A spring balancer hangs between two bosses, one on a robot's turntable and one on a bracket bolted to it, and rocks about 16 degrees either way. Each side needs one pin, put in from outside.

The datum is the boss's outer face, inward positive. The boss has a 50 mm H7 bore, 48 mm long, and four M8 threads on an 86 mm circle in a machined face 118 mm across. Beyond the boss is a spherical plain bearing in the balancer. Its inner ring has a 35 mm bore, is 25 mm wide and is centred at 61 mm. The ring must be able to shift about 1 mm along the pin, because the castings vary.

The balancer pulls with up to 32 kN, shared equally by the two sides. The pin must come out again for service. That makes 720 pins a year.

Each pin is a short cantilever with 16 kN on it. I turn it from 42CrMo4.

A 50 mm spigot fills the boss for nearly its whole length and steps down to a 35 mm journal at 47.5 mm. The load acts 13.5 mm beyond the step: 16,000 x 13.5 / 4,210 mm³ = 51 N/mm², so the short overhang keeps the stress low.

The bearing's ring starts at 48.5 mm, so the step stands 1 mm off it. With a sliding fit on the journal, that gives the float the castings need. The journal ends at 75 mm, just past the ring, with a chamfer that leads it in when the pin is pushed home blind.

A flange 112 mm across and 12 thick lies on the boss. Its four M8 heads are sunk 8.5 mm. They only hold the pin in place, since the bore takes the pull.

A plain flange would leave nothing to draw the pin by: it lies flat on the boss, and a spigot that has fretted tight in its bore can't be pressed out from behind. So the flange has two M8 threads right through, opposite each other on the 86 mm circle and midway between the screws. Once the balancer's pull is off the pin, two M8 screws in them push it off the boss.

The model, in FreeCAD:

```python
"""Trunnion pin."""

import math
import FreeCAD as App
import Part
from FreeCAD import Vector

TRUNNION_W = 48
CLEAR = {8: 9}
Z = Vector(0, 0, 1)


def circle_of(r, count, start, z):
    """Points on a pitch circle."""
    angles = [math.radians(start + 360 * k / count) for k in range(count)]
    return [Vector(r * math.cos(a), r * math.sin(a), z) for a in angles]


TRUNNION_BOLT_R = 43
TRUNNION_BEARING = (35, 55, 25)
SLIP = 0.015
EASY = 0.01

TRUNNION_FLANGE = 12
TRUNNION_THRUST = TRUNNION_W - 0.5  # the shoulder leaves the bearing's ball 1 to float
TRUNNION_R = TRUNNION_BEARING[0] / 2 - EASY
TRUNNION_PIN = [
    (0, -TRUNNION_FLANGE),
    (56 - 1.5, -TRUNNION_FLANGE),
    (56, -TRUNNION_FLANGE + 1.5),
    (56, -0.3),
    (56 - 0.3, 0),
    (25 - SLIP, 0),
    (25 - SLIP, TRUNNION_THRUST - 2),
    (25 - SLIP - 2, TRUNNION_THRUST),
    (TRUNNION_R, TRUNNION_THRUST),
    (TRUNNION_R, TRUNNION_W + 27 - 1.5),
    (TRUNNION_R - 1.5, TRUNNION_W + 27),
    (0, TRUNNION_W + 27),
]

points = [Vector(r, 0, z) for r, z in TRUNNION_PIN]
section = Part.Face(Part.makePolygon(points + points[:1]))
piece = section.revolve(Vector(0, 0, 0), Z, 360)

cutters = []
for at in circle_of(TRUNNION_BOLT_R, 4, 0, -TRUNNION_FLANGE):
    # counterbores
    cutters.append(Part.makeCylinder(15 / 2, 8.5, at, Z))
    # screws
    cutters.append(Part.makeCylinder(CLEAR[8] / 2, TRUNNION_FLANGE, at, Z))
for at in circle_of(TRUNNION_BOLT_R, 2, 45, -TRUNNION_FLANGE):
    # jack screws
    cutters.append(Part.makeCylinder(8 / 2, TRUNNION_FLANGE, at, Z))  # two screws push the pin off the boss

result = piece.cut(cutters)
Part.show(result)
```
